One output pole of a 1 A measuring transformer. Datum: the middle of the face that the wires lie on.

- Two M4 screws stand on the long centreline, 23.5 mm apart, tightened to 1.2 N m. Each presses a clamp plate, 10.5 mm wide and 8 mm long, and a wire of up to 4 mm2 onto the face.
- Opened by 4.2 mm, the screws must still hold in a full thread.
- The housing takes the part by its long edges, in grooves 12.8 mm wide, 2.2 mm high and 33.5 mm long.
- Behind it a channel 7.5 mm wide leads to the coil, with 9 mm free depth from the wires' face.
- The coil's lead, 0.28 mm2 copper, is soldered on behind, on the bench.
- Screwdriver push: 100 N. Wire pull: 60 N along the grooves.
- 60,000 a year.

The grooves set a strip of 12.4 x 33 x 2 mm. I stamp it from brass C260, which conducts well and is ductile enough to draw, and tin it for the solder.

Two millimetres hold fewer than three turns of M4. I draw a collar 0.8 mm high at each hole, on the back, so the thread has four turns. The screw pulls about 1,500 N at 1.2 N m, roughly 50 MPa of shear in the brass.

The solder tag is cut from the middle of the strip and bent back into the channel, so it needs no extra piece. It is 5 mm wide and reaches 8 mm from the wire face. A 1.6 mm fork in its end lets the lead be hooked in before soldering. Slots run 1.8 mm past the bend so that it doesn't tear.

The cut ends about 2 mm short of each clamp plate, so every wire lies on solid brass. Beside the cut 2.1 mm remain on each side, 8.4 mm2 in all, ample for 1 A.

CAD program (OpenSCAD, mm):

```openscad
// Terminal. The wire lies on z = 0; collars and tag stand on the other side.

$fn = 96;

DEEP = 31.5;
SHALLOW = 17;
THROAT_IN = 7.5;
SCREW_IN = 12.5;
STRIP_T = 2;  // with the collar, four turns of thread
STRIP_W = 12.4;
STRIP_R = 1.25;
COLLAR_H = 0.8;
END_PLAY = 0.5;
STRIP_L = DEEP + SHALLOW - 2 * THROAT_IN - END_PLAY;
SCREW_SPAN = DEEP + SHALLOW - 2 * SCREW_IN;
TAG_W = 5;
TAG_H = 8;
TAG_R = 1.6;
TAG_ROOT = 4;
FORK_L = 2.5;  // the lead is hooked into the fork
CUT_W = 1.6;  // the cut round the tag
RELIEF_L = 1.8;  // how far the cut runs past the bend
K = 0.38;  // neutral fibre in a tight bend
TAG_Y = TAG_ROOT - TAG_R - STRIP_T / 2;
TAG_FLAT = PI / 2 * (TAG_R + K * STRIP_T) + TAG_H - TAG_R - STRIP_T;
SCREW_D = 4;

middle = STRIP_T / 2;
eps = 0.01;

module rounded_rectangle(w, l, r) {
    offset(r = r) square([w - 2 * r, l - 2 * r], center = true);
}

// Slot along y, l long overall
module slot(l, w) {
    hull()
        for (s = [-1, 1])
            translate([0, s * (l - w) / 2]) circle(d = w);
}

function arc(c, r, from, to, n = 24) =
    [for (i = [0:n]) let (a = from + (to - from) * i / n) c + r * [cos(a), sin(a)]];

module strip() {
    linear_extrude(STRIP_T)
        difference() {
            rounded_rectangle(STRIP_W, STRIP_L, STRIP_R);
            translate([0, TAG_ROOT - (TAG_FLAT + CUT_W) / 2])
                rounded_rectangle(TAG_W + 2 * CUT_W, TAG_FLAT + CUT_W, CUT_W / 2);
            for (s = [-1, 1])
                translate([s * (TAG_W + CUT_W) / 2, TAG_ROOT])
                    slot(2 * RELIEF_L, CUT_W);
        }
}

module tag() {
    bend = [TAG_ROOT, TAG_R + STRIP_T];
    difference() {
        rotate([90, 0, 90])
            linear_extrude(TAG_W, center = true)
                polygon(concat(
                    [[TAG_ROOT + 1, 0]],
                    arc(bend, TAG_R + STRIP_T, 270, 180),
                    [[TAG_Y - middle, TAG_H], [TAG_Y + middle, TAG_H]],
                    arc(bend, TAG_R, 180, 270),
                    [[TAG_ROOT + 1, STRIP_T]]
                ));
        translate([0, TAG_Y, TAG_H])
            rotate([90, 0, 0])
                linear_extrude(STRIP_T + 2 * eps, center = true)
                    slot(2 * FORK_L, CUT_W);
    }
}

difference() {
    union() {
        strip();
        tag();
        for (s = [-1, 1])
            translate([0, s * SCREW_SPAN / 2, 0])
                cylinder(r = (SCREW_D + STRIP_T) / 2, h = STRIP_T + COLLAR_H);
    }
    for (s = [-1, 1])
        translate([0, s * SCREW_SPAN / 2, -eps])
            cylinder(d = SCREW_D, h = STRIP_T + COLLAR_H + 2 * eps);
}
```
